A vibration motor, 6 mm across and 10 mm long, lies in an open cradle and must not rattle when its lid is closed over it. Its off-centre weight throws 0.31 N at 150 Hz, 12.9 mm ahead of the can's rear end, and tries to lift the can's nose; the part wanted here holds the can down from a pocket in the lid, 4.6 by 3.6 mm, centred 6.6 mm ahead of that same end, with its ceiling 1.6 mm above the can's crown. It has to stay in the pocket while the lid is turned over and fitted, and 300,000 are needed a year.

The lift to resist is 0.31 x 12.9 / 6.6 = 0.6 N, and the hold-down should be several times that despite moulding tolerances. A rigid rib would either miss the can or jam it, so I use rubber: EPDM of 50 Shore A, 2 mm thick in a 1.6 mm gap.

The can is round, so the squeeze falls from 0.4 mm at the crown to nothing at the edges of a 3 mm wide pad, about 13% on average. Over 4 x 3 mm, with an effective modulus near 3 MPa, that gives roughly 5 N. The pocket leaves 0.3 mm all round for the rubber to bulge into.

A flat rectangle with 0.5 mm corners is cut from self-adhesive strip on a steel-rule die. The adhesive keeps it in the lid during assembly.

The part in build123d (millimetres):

```python
"""Motor pad. As cut, before the can squeezes it."""

from build123d import *

CUSHION_L = 4
CUSHION_W = 3
CUSHION_T = 2
CUSHION_CORNER = 0.5

with BuildPart() as pad:
    with BuildSketch():
        RectangleRounded(CUSHION_L, CUSHION_W, CUSHION_CORNER)
    extrude(amount=CUSHION_T)

result = pad.part
```
